A toy robot is wound by its head, and this collar ties the feet of head and neck to the main shaft, against up to 0.25 N m. From the shaft's axis, with y to the back, the shaft is a plus 13 mm across with 3 mm webs whose front arm is cut away here, the neck's foot is 14 mm wide and fills y = -6.5 to -1.5, and the head's foot is 10 mm wide and fills y = -11.5 to -6.5; both come down from above and reach up to 5 mm deep. In the kit's rover form the same piece is the driver's seat, and a backrest with a tab of 18 × 3 mm has to stand in it across the middle; 20,000 are made a year.

The feet reach 5 mm down, so the collar is laser-cut from 5 mm MDF and holds them over nearly their full depth. All its work is done by one opening. A plus-shaped hole takes the shaft, and two rectangles in front of it take the feet, with 0.1 mm of play across their width and 0.25 mm in thickness. The neck's foot is thus trapped against the shaft and the head's foot against the neck's.

Over the 13 mm of the plus, 0.25 N m is a couple of 19 N, which 5 mm of board takes easily.

A slot of 18.25 × 3.25 mm crosses the middle for the backrest. It overlaps the shaft's side arms, so it costs little extra wood.

The outline is 32 × 24.6 mm, which leaves 3 mm of board in front of the head's foot. Corners of 6 mm suit a seat.

The model, in FreeCAD:

```python
"""Collar. Holds both feet against the main shaft. In the rover it is the seat, and the backrest stands in its long slot."""

import FreeCAD as App
import Part
from FreeCAD import Vector

THIN = 3
THICK = 5
PLAY = 0.25                     # a slot over its tab
SLOT = THIN + PLAY
SNUG = 0.1                      # a push fit: on the width of a foot, and on the plus from end to end
HALF = 6.5
COLLAR_W = 32
COLLAR_BACK = 10
PADDLE_Y = -THIN / 2            # back of the neck, from the shaft's axis
FACE_Y = PADDLE_Y - 2 * THICK   # face of the head
COLLAR_FRONT = FACE_Y - SNUG - THIN
TENON, CHIN_TENON = 14, 10      # widths of the feet of neck and head
SHANK = 18


def block(width, depth, y=0):
    """A box as thick as the collar, centred on (0, y)."""
    return Part.makeBox(width, depth, THICK, Vector(-width / 2, y - depth / 2, 0))


def cross_hole():
    """The plus-shaped hole for the shaft; in the collar only its rear arm keeps a closed end."""
    length = 2 * HALF + SNUG
    return block(length, SLOT).fuse(block(SLOT, length))


def neck_hole():
    """Goes over the main shaft, and takes the feet of neck and head in front of it."""
    return cross_hole().multiFuse([
        block(TENON + SNUG, THICK + PLAY, PADDLE_Y - THICK / 2),
        block(CHIN_TENON + SNUG, THICK + PLAY, FACE_Y + THICK / 2),
    ])


collar = block(COLLAR_W, COLLAR_BACK - COLLAR_FRONT, (COLLAR_BACK + COLLAR_FRONT) / 2)
collar = collar.makeFillet(6, [e for e in collar.Edges if e.BoundBox.ZLength > THICK / 2])

holes = neck_hole().fuse(block(SHANK + PLAY, SLOT)).removeSplitter()
collar = collar.cut(holes).removeSplitter()

result = collar
Part.show(result)
```
